- Holds a video transmitter and a control receiver between the decks of a small drone.
- Datum: on the floor, midway between two screws at (±10, 0); y aft, z up.
- The 2 mm screws come up from below and reach z = 7.5. The antenna holder, 2 mm thick, lies on the floor round these screws; they clamp it under this part, and nothing else holds it.
- Each radio is a 15 x 12 mm board of 1 g, on foam tape 10 x 10 x 1 mm, centred at y = −9.75.
- Two power leads, 1.8 mm each, run aft along the floor in the middle.
- The receiver's two antenna cables, 0.8 mm, leave aft at x = ±4.5, z = 7.
- Room: upper deck at z = 20; two 5 mm posts at (±10, −20).
- The radios' weight, light cable pull and, through the antenna holder, knocks on the antennas load it.
- Indoors; three a year.

One shelf serves both radios, the transmitter on top and the receiver underneath, so they share the same floor area. The shelf is 18 mm wide and 1.2 mm thick, with its underside at 10.5 mm. Its front edge stops 1.75 mm short of the posts.

Two feet carry a wall at the rear, and the wall carries the shelf. Below the wall, an arch 4 mm high and 15 mm wide lets the power leads through. Two 3 mm holes in the wall pass the receiver's cables.

I print it in PETG on the back of the wall. Shelf, feet and side ribs then rise straight from the bed without support. The ribs deepen toward the wall and stiffen the thin shelf against cable pull.

The feet start 2 mm up, on top of the part below, and are bored 1.7 mm for the screws, which enter 5.5 mm.

CAD program (CadQuery, mm):

```python
"""Radio bracket. A wall on two feet, whose ribbed shelf carries both radios; the pack's leads pass under it. Its origin lies on the floor between the feet."""

import cadquery as cq

M2_PILOT = 1.7
STACK, BAY_Y = 20, 31.75            # the screws are STACK apart; BAY_Y, BRACKET_Y and SHELF_FRONT count aft from the middle of the drone
POST_D = 5
SHELF_Z, SHELF_T, SHELF_W, SHELF_FRONT, SHELF_RIB, FOOT_H, ARCH_H = 10.5, 1.2, 18, 26, 7.5, 8, 4
COAX_X = 4.5
COAX_Z = 7
COAX_HOLE = 3
HOLDER_T = 2
BRACKET_Y = BAY_Y + STACK / 2


def flipped(corners):
    return [(-x, y) for x, y in reversed(corners)]


rear, front, half = POST_D / 2, SHELF_FRONT - BRACKET_Y, STACK / 2 + POST_D / 2
side = [(half - POST_D, ARCH_H), (half - POST_D, HOLDER_T), (half, HOLDER_T), (half, FOOT_H), (SHELF_W / 2, SHELF_Z + SHELF_T)]
wall = (
    cq.Workplane("XZ", origin=(0, rear, 0))
    .polyline(side + flipped(side)).close()
    .extrude(SHELF_T)
    .edges("|Y").filter(lambda e: abs(e.Center().z - ARCH_H) < 0.01)
    .fillet(1.5)
)
coax_holes = (
    cq.Workplane("XZ", origin=(0, rear, 0))
    .pushPoints([(-COAX_X, COAX_Z), (COAX_X, COAX_Z)])
    .circle(COAX_HOLE / 2)
    .extrude(SHELF_T)
)
feet = (
    cq.Workplane("XY", origin=(0, 0, HOLDER_T))
    .pushPoints([(-STACK / 2, 0), (STACK / 2, 0)])
    .rect(POST_D, POST_D)
    .extrude(FOOT_H - HOLDER_T)
)
screw_holes = (
    cq.Workplane("XY", origin=(0, 0, HOLDER_T))
    .pushPoints([(-STACK / 2, 0), (STACK / 2, 0)])
    .circle(M2_PILOT / 2)
    .extrude(FOOT_H - HOLDER_T)
)
shelf = (
    cq.Workplane("XY", origin=(0, (rear + front) / 2, SHELF_Z))
    .rect(SHELF_W, rear - front)
    .extrude(SHELF_T)
)
rib = (
    cq.Workplane("YZ", origin=(-SHELF_W / 2, 0, 0))
    .polyline([(front, SHELF_Z), (front, SHELF_Z - 1), (-rear, SHELF_Z - SHELF_RIB), (rear, SHELF_Z - SHELF_RIB), (rear, SHELF_Z)]).close()
    .extrude(SHELF_T)
)

result = (
    wall.cut(coax_holes)
    .union(feet.cut(screw_holes))
    .union(shelf)
    .union(rib)
    .union(rib.mirror("YZ"))
)
```
